- Needed: the bladed wheel of a cabinet fan, 30,000 a year. It moves 250 m³/h at 2,950 rpm against an estimated 40 Pa, takes about 11 W, and turns anticlockwise seen from the inlet.
- Datum: outer face of the rotor cup's floor, counted downstream.
- Steel cup, open downstream: 70 mm outside, 1.5 mm sheet, 34.5 mm deep, outer corner R5, six 4 mm holes on a 55 mm circle. In the middle a rivet ring, 10.6 x 7 mm, stands 0.75 mm out of its floor, and the 5 mm shaft 0.5 mm.
- A ring magnet, 66.8 mm outside, 58.4 mm inside and 20 mm long, is glued into the cup last. It must stop at 14.5 mm.
- Stator: windings from 9.5 mm, within radius 24.6; core from 16 mm, within radius 28.6.
- Housing bore: 134 mm at the inlet (-8.5 mm), 132.2 mm at 42 mm, where struts begin.
- The rotor is balanced to G6.3 in two planes.
- Air up to 45 °C, 35,000 h, self-extinguishing to V-0.

Air passes between hub and bore at 0.0694 m³/s / 0.0098 m² = 7 m/s, while the blades' mid-height moves at 309 rad/s x 0.051 m = 16 m/s. The air so arrives at about 24°. The blades start at about 26° and steepen to 48°, which turns the air and raises its pressure. Their tips clear the bore by 1.4 mm.

Seven blades of 40° cover 280° of the circle. None hides another along the axis, so the mould needs no slides.

PA6-GF30 V0 is injection moulded straight over the cup, which saves a joint. The glass brings its expansion nearer to steel's. Plastic runs through the six holes and carries the torque, 11 / 309 = 0.036 N·m. Inside, it forms six ribs on which the magnet stops. A lip behind the cup's rim locks the wheel on, yet leaves 0.2 mm round the magnet as it goes in.

Two rings of 14 pockets, 39.5 mm apart, take balancing putty. The central sprue feeds all blades alike.

CAD program (build123d, mm):

```python
"""Impeller. Seven cambered blades on a hub that is moulded over the rotor cup, and balanced with it in two planes.

Drawn from the hub's front face, with z downstream; the outer face of the cup's floor lies at z = 2.
HUB_Z, CUP_Z, SHAFT_Z, SPRING_Z, TUBE_Z and REAR_BEARING_Z are counted from the housing's inlet.
"""

from math import radians, tan
from build123d import *

WALL, DRAFT = 2, 1  # mouldings
SLOPE = tan(radians(DRAFT))
BEARING_BORE = 5
BEARING_W = 5
SHAFT_D = BEARING_BORE - 0.01
TUBE_Z = 23.5
REAR_BEARING_Z = 47.5
CUP_D, CUP_SHEET, CUP_DEPTH, CUP_CORNER, CUP_HOLE, CUP_KEY_D = 70, 1.5, 34.5, 5, 9, 4
CUP_TRIM = 0.1  # its rim may be trimmed this much long
CUP_KEYS = PolarLocations(27.5, 6).locations
BUSH_D, BUSH_BORE, BUSH_FLANGE_D, BUSH_FLANGE, BUSH_NOSE_D = CUP_HOLE - 0.04, SHAFT_D - 0.03, 13.5, 2, 6.4
RIVET_D, RIVET_BORE, RIVET = 10.6, 7, 0.75
MAGNET_LENGTH = 20
HUB_Z, HUB_R, HUB_LIP, TRIM_R, TRIM_POCKETS = 6.5, 37, 3, 30, 14
BLADES, TIP_R, BLADE_SPAN, BLADE_RISE, BLADE_Z = 7, 65.5, 40, 28.5, 6  # 250 m3/h against 40 Pa of mat and slats take 11 W
BLADE_THICK = {0: 1, 0.06: 2.3, 0.25: 3, 0.5: 2.8, 0.75: 2.2, 1: 1.4}  # along the axis, from leading to trailing edge
SHAFT_Z, SHAFT_LENGTH, GROOVE_D, GROOVE_W = 8, 46.2, 3.2, 0.65  # groove for DIN 6799 3.2
SPRING_LENGTH = 5.5
END_PLAY = 0.4
CUP_Z, CUP_MOUTH = HUB_Z + WALL, WALL + CUP_DEPTH
HUB_LENGTH = CUP_MOUTH + HUB_LIP
SPRING_Z = TUBE_Z - SPRING_LENGTH
GROOVE_Z = REAR_BEARING_Z + BEARING_W - SHAFT_Z
UP = (Align.CENTER, Align.CENTER, Align.MIN)
DOWN = (Align.CENTER, Align.CENTER, Align.MAX)


def rearward(z):
    return Plane.XY.offset(z)


def forward(z):
    """A sketch plane that extrudes against the air flow."""
    return Plane((0, 0, z), x_dir=(-1, 0, 0), z_dir=(0, 0, -1))


def turned(*profile):
    """The solid of revolution of an outline of corners (r, z) or (r, z, radius)."""
    with BuildPart() as body:
        with BuildSketch(Plane.XZ) as section:
            Polygon(*(corner[:2] for corner in profile), align=None)
            for r, z, radius in (corner for corner in profile if len(corner) == 3):
                fillet(section.vertices().sort_by_distance((r, z, 0))[0], radius)
        revolve(axis=Axis.Z)
    return body.part


def blade_sections():
    """The plane, height and thickness of each section of a cambered blade, from leading to trailing edge."""
    for t, thick in BLADE_THICK.items():
        z, lean = BLADE_Z + BLADE_RISE * t * (3 + 2 * t) / 5, 3 * (1 - 2 * t)
        yield Plane(Pos(Z=z) * Rot(Z=BLADE_SPAN * t) * Rot(X=90 + lean)), z, thick


def trim_pockets(plane, radius, width):
    """A ring of pockets for balancing putty."""
    with BuildPart() as pockets:
        with BuildSketch(plane):
            Circle(radius + width / 2)
            Circle(radius - width / 2, mode=Mode.SUBTRACT)
            with PolarLocations(radius, TRIM_POCKETS):
                Rectangle(2 * width, 1.2, mode=Mode.SUBTRACT)
        extrude(amount=WALL)
    return pockets.part


def rotor_insert():
    """Cup, bush and shaft, where they stand in the impeller."""
    return [Pos(Z=WALL) * make_cup(), Pos(Z=WALL) * make_bush(), Pos(Z=SHAFT_Z - HUB_Z) * make_shaft()]


def make_cup():
    with BuildPart() as cup:
        Cylinder(CUP_D / 2, CUP_DEPTH, align=UP)
        fillet(cup.edges().sort_by(Axis.Z)[0], CUP_CORNER)
        offset(amount=-CUP_SHEET, openings=cup.faces().sort_by(Axis.Z)[-1])
        Hole(CUP_HOLE / 2)
        with Locations(CUP_KEYS):
            Hole(CUP_KEY_D / 2)
    return cup.part


def make_bush(rivet_d=RIVET_D, rivet=RIVET):
    """Riveted into the cup and pressed on the shaft; it seats the spring, and its nose stops a jolted rotor on the front bearing."""
    with BuildPart() as bush:
        Cylinder(BUSH_D / 2, SPRING_Z - CUP_Z, align=UP)
        Cylinder(BUSH_NOSE_D / 2, TUBE_Z - END_PLAY - CUP_Z, align=UP)
        Cylinder(min(rivet_d, CUP_HOLE) / 2, CUP_SHEET, align=UP)  # riveting swells it to fill the hole
        with Locations((0, 0, CUP_SHEET)):
            Cylinder(BUSH_FLANGE_D / 2, BUSH_FLANGE, align=UP)
        Hole(BUSH_BORE / 2)
        with BuildSketch():
            Circle(rivet_d / 2)
            Circle(RIVET_BORE / 2, mode=Mode.SUBTRACT)
        extrude(amount=-rivet)
    return bush.part


def make_ring(outer, bore, length):
    with BuildPart() as ring:
        Cylinder(outer / 2, length, align=UP)
        Hole(bore / 2)
    return ring.part


def make_shaft():
    with BuildPart() as shaft:
        Cylinder(SHAFT_D / 2, SHAFT_LENGTH, align=UP)
        chamfer(shaft.edges().filter_by(GeomType.CIRCLE), 0.3)
        with Locations((0, 0, GROOVE_Z)):
            add(make_ring(2 * SHAFT_D, GROOVE_D, GROOVE_W), mode=Mode.SUBTRACT)
    return shaft.part


root, pad, inside, floor, rim = HUB_R - 1, HUB_R + 0.7, CUP_D / 2 - CUP_SHEET, WALL + CUP_SHEET, CUP_MOUTH + CUP_TRIM
with BuildPart() as blade:  # behind each blade the hub is drafted the other way
    for plane, z, thick in blade_sections():
        tip, end, half = TIP_R - z * SLOPE, HUB_LENGTH + 1 - z, thick / 2
        with BuildSketch(plane):
            Polygon((root, -half), (tip, -half), (tip, half), (pad + end * SLOPE, half), (pad, end), (root, end), align=None)
    loft()
with BuildPart() as impeller:
    Cone(HUB_R, HUB_R + 0.5, HUB_LENGTH, align=UP)
    fillet(impeller.edges().sort_by(Axis.Z)[0], 2 * WALL)
    with PolarLocations(0, BLADES):
        add(blade.part)
    split(bisect_by=rearward(HUB_LENGTH), keep=Keep.BOTTOM)
    add(turned((TRIM_R - 2.6, 0), (TRIM_R - 2.4, -WALL), (TRIM_R + 2.4, -WALL), (TRIM_R + 2.6, 0)))
    Cone(2.4, 2.5, WALL, align=DOWN)  # the sprue's stub
    add(trim_pockets(rearward(-WALL), TRIM_R, 2.8), mode=Mode.SUBTRACT)
    add(trim_pockets(forward(HUB_LENGTH), HUB_R - 1.3, 1.5), mode=Mode.SUBTRACT)
    add(turned((0, WALL), (CUP_D / 2, WALL, CUP_CORNER), (CUP_D / 2, rim), (inside + 0.1, rim), (inside + 0.5, HUB_LENGTH), (0, HUB_LENGTH)), mode=Mode.SUBTRACT)
    with BuildSketch(rearward(WALL)), Locations(CUP_KEYS):  # it runs through the cup's holes into ribs, on which the magnet stops
        Circle(CUP_KEY_D / 2)
    extrude(amount=CUP_SHEET)
    with BuildSketch(rearward(floor)), Locations(CUP_KEYS), Locations((-1, 0)):
        Rectangle(8, WALL, align=(Align.MIN, Align.CENTER))
    extrude(amount=CUP_MOUTH - MAGNET_LENGTH - floor, taper=DRAFT)
    add(rotor_insert(), mode=Mode.SUBTRACT)

result = impeller.part
```
